On top of a lift truck's mast, a chain runs over a sheave on each side. Your part stands on the head plate and holds the sheave's stub axle, which overhangs toward the mast's middle.

The axle's centre is 25 mm above the plate. Its spigot is 25 mm in diameter and gets welded in; its length will follow your part. The sheave's mid-plane is 22 mm from your part's inboard face. Both strands of the chain pull straight down with 5.6 kN each at rated load.

A sheet hood arches over sheave and support, 58 mm from the axle's centre to either side and above. Outboard, the head of a large screw begins 46 mm from your inboard face. The number needed is 40 a year, two on each truck.

The two strands add up to 11.1 kN, and they pull beside the lug, not through it. A 20 mm plate puts the lever at 22 + 10 = 32 mm, which makes 355 N m of sideways bending. Just under the bore the lug is about 75 mm wide, and 75 × 20² / 6 = 5,000 mm³ gives 71 MPa, plus 7 MPa of direct pressure. S355 carries that easily, and 20 mm still leaves 26 mm to the screw's head.

The lug is laser cut, then reamed to 25 mm through its full thickness, with a lead-in for the spigot. Its foot is 80 mm long, for a long weld on the head plate where the bending arrives. Upward it tapers to rounded shoulders 30 mm above the axle, which keeps it well inside the hood.

CAD program (FreeCAD, mm):

```python
"""Sheave lug. The origin is the axle's centre on the inboard face; y is up, and the lug reaches outboard along -z."""

import math

import FreeCAD as App
import Part
from FreeCAD import Vector

LEAD = 1
INNER_Z = (1540, 3455)
STUB_SPIGOT = 25
HEAD_T = 40
SHEAVE_Z = 3520
LUG_Y = (182, 202)


def span(pair):
    return pair[1] - pair[0]


def outline(corners):
    """A face through corners (u, v) or (u, v, radius)."""
    points = [Vector(c[0], c[1], 0) for c in corners]
    starts, ends, arcs = [], [], []
    for i, corner in enumerate(corners):
        point = points[i]
        if len(corner) == 2:
            starts.append(point)
            ends.append(point)
            arcs.append(None)
            continue
        radius = corner[2]
        back = (points[i - 1] - point).normalize()
        ahead = (points[(i + 1) % len(points)] - point).normalize()
        half = back.getAngle(ahead) / 2
        setback = radius / math.tan(half)
        start = point + back * setback
        end = point + ahead * setback
        middle = point + (back + ahead).normalize() * (radius / math.sin(half) - radius)
        starts.append(start)
        ends.append(end)
        arcs.append(Part.Arc(start, middle, end).toShape())

    edges = []
    for i, arc in enumerate(arcs):
        edges.append(Part.LineSegment(ends[i - 1], starts[i]).toShape())
        if arc:
            edges.append(arc)
    return Part.Face(Part.Wire(edges))


def seat(body, places, diameter, depth):
    """Reamed or bored holes with a lead-in, down from each place."""
    down = Vector(0, 0, -1)
    sink = (diameter + LEAD) / 2
    for place in places:
        body = body.cut(Part.makeCylinder(diameter / 2, depth, place, down))
        body = body.cut(Part.makeCone(sink, 0, sink, place, down))
    return body


rise = SHEAVE_Z - INNER_Z[1] - HEAD_T
lug = outline([(-40, -rise), (40, -rise), (28, 30, 20), (-28, 30, 20)]).extrude(Vector(0, 0, -span(LUG_Y)))
lug = seat(lug, [Vector(0, 0, 0)], STUB_SPIGOT, span(LUG_Y))

result = lug
Part.show(result)
```
